On a window robot's cleaning head, a squeegee rubber wipes the glass, and we need the piece that clamps it to a printed channel.

The rubber is 370 long, 2 thick and 23.5 high. Its wiping edge reaches 1.5 below the glass line, so the glass bends it over. It is bowed to a radius of 1,150 in the plane of the glass, and this piece lies on the outside of the bow. Six pips on the channel pass through holes in the rubber and stand 1.8 out of the channel's face. They are 16 above the glass at a pitch of 66 along the bow, and each takes a 2.9 tapping screw. The rubber must be free to flex near the glass, and easy to change. Everything is wet all day. Sixty heads a year.

The rubber needs a continuous backing that follows its bow. I cut a strip of 5052 by laser, 1.5 thick, roll it to the bow and break its edges on the mill, so they don't cut the rubber. The bare alloy stands the water.

The strip is 12 high, from 10 to 22 above the glass, centred on the screws. Its top ends level with the rubber. Below it the last 11.5 mm stay free to bend over on the glass.

It seats on the pips at 1.8 while the rubber is 2 thick, so the squeeze stops at a tenth however hard the screws are driven. The six holes are 3.4, too small for the 6 mm pips to enter.

Such a thin strip bends off a little between screws 66 apart, and the squeeze fades there. The pips keep the rubber from sliding out. Whether the edge still wipes evenly is to be tested.

To change the rubber, a screwdriver must reach the screws. The wall of the head's hood stands about 5 mm in front of the middle screws' heads and covers all six, and if it stays closed, the whole channel has to come out first. So I'm asking the hood's designer for six 8 mm holes in line with the screws, 16 above the glass and 33, 100 and 168 to each side of the middle. The end caps lap over the outermost two, and I'm asking their designer for the same hole there in each cap. The screws' 5.5 mm heads pass through these holes. Strip and rubber then come off the pips and out toward the glass.

CAD program (CadQuery, mm):

```python
"""Blade strip. Z = 0 is the glass; the middle of the channel's face is at X = 0, Y = -922."""

import math
import cadquery as cq

HEAD_X = 186
BLADE_Y = -922
BOW_R = 1150
BLADE_H = 22
STRIP_T = 1.5
BLADE_Z = 16
BLADE_SCREWS = [-165 + 66 * k for k in range(6)]
PIP_H = 1.8

BOW_CENTRE = (0, BLADE_Y + BOW_R)
BOW_HALF = math.degrees((HEAD_X - 1) / BOW_R)


def bowed(near, far, low, high, half=BOW_HALF):
    """A band along the blade, between two distances outward from the channel's face and two heights above the glass."""

    def arc(depth):
        r = BOW_R + depth
        return [
            (BOW_CENTRE[0] + r * math.sin(a), BOW_CENTRE[1] - r * math.cos(a))
            for a in (math.radians(-half), 0, math.radians(half))
        ]

    inner, outer = arc(near), arc(far)
    return (
        cq.Workplane("XY", origin=(0, 0, low))
        .moveTo(*outer[0])
        .threePointArc(outer[1], outer[2])
        .lineTo(*inner[2])
        .threePointArc(inner[1], inner[0])
        .close()
        .extrude(high - low)
    )


STRIP_LOW, STRIP_HOLE = 2 * BLADE_Z - BLADE_H, 3.4
low = STRIP_LOW
near = PIP_H
thickness = STRIP_T
hole = STRIP_HOLE

piece = bowed(near, near + thickness, low, BLADE_H)

drill = (
    cq.Workplane("XZ", origin=(0, BLADE_Y, BLADE_Z))
    .circle(hole / 2)
    .extrude(near + thickness + 1)
)
for along in BLADE_SCREWS:
    piece = piece.cut(
        drill.rotate((*BOW_CENTRE, 0), (*BOW_CENTRE, 1), math.degrees(along / BOW_R))
    )

result = piece
```
